Under the rubber diaphragm of a small air pump, a disc has to carry the pressure load down to the connecting rod. Heights are taken from the rubber's underside at the centre. The rod ends in a 9 mm round face 6.25 mm below, and a 6 mm spigot from above runs down the middle to the same level. The rubber is flat to 6.2 mm radius, then arches upward and returns to the same level at 15.8 mm. The disc moves 2.2 mm up and down through a 27.4 mm hole and rocks by 4.5° each way, 75 times a second. At 1 bar the load is 38 N. The air is damp, at 5 to 40 °C. Make 3,000 a year.

Pressure pushes the arched rubber down, so it needs something smooth to land on. I shape the disc as a mushroom: flat to 6.2 mm radius, then a crown that rises 0.75 mm and falls away to a rounded rim. The rim is 25 mm across, which leaves 1.2 mm to the hole all round for the rocking. Glass-filled nylon is stiff enough for 38 N and light, which matters in a part that reverses 150 times a second, at the top and the bottom of each cycle. It is moulded without undercuts in a two-plate tool. From the rod's face to the flat the part is 6.25 mm high, and its hub widens from the rod's 9 mm toward the disc. That height sets how far the rubber is squeezed, because the spigot seats on the rod at the same level. The bore is 6.1 mm at the top and opens slightly downward for draft, so the spigot centres the disc close to the rubber.

The model, in CadQuery:

```python
"""Support disc."""

import cadquery as cq

DECK = 27
ROD_L = 21
ROD_D = 9
FOLD_R = 7
DIAPHRAGM_T = 2
SQUEEZED_T = 1.5
FOLD_ROOT = 0.8  # the fold's underside runs out into the thick middle and rim
DISC_R, DISC_RIM, CROWN = 12.5, -0.5, 0.75
SPIGOT_D = 6
ROD_HEAD = DECK + (DIAPHRAGM_T - SQUEEZED_T) / 2  # at mid stroke the rubber is squeezed equally from below and above

r, hub, crown = SPIGOT_D / 2, ROD_L - ROD_HEAD, FOLD_R - FOLD_ROOT
s = (
    cq.Sketch()
    .segment((crown, 0), (r + 0.05, 0))
    .segment((r + 0.12, hub))
    .segment((ROD_D / 2, hub))
    .segment((ROD_D / 2 + 0.6, -2.6))
    .segment((DISC_R - 0.1, -2))
    .segment((DISC_R, DISC_RIM))
    .arc((DISC_R, DISC_RIM), ((DISC_R + crown) / 2, CROWN), (crown, 0))
    .assemble()
    .vertices(">X")
    .fillet(0.8)
    .reset()
)

result = cq.Workplane("XZ").placeSketch(s).revolve(360, (0, 0, 0), (0, 1, 0))
```
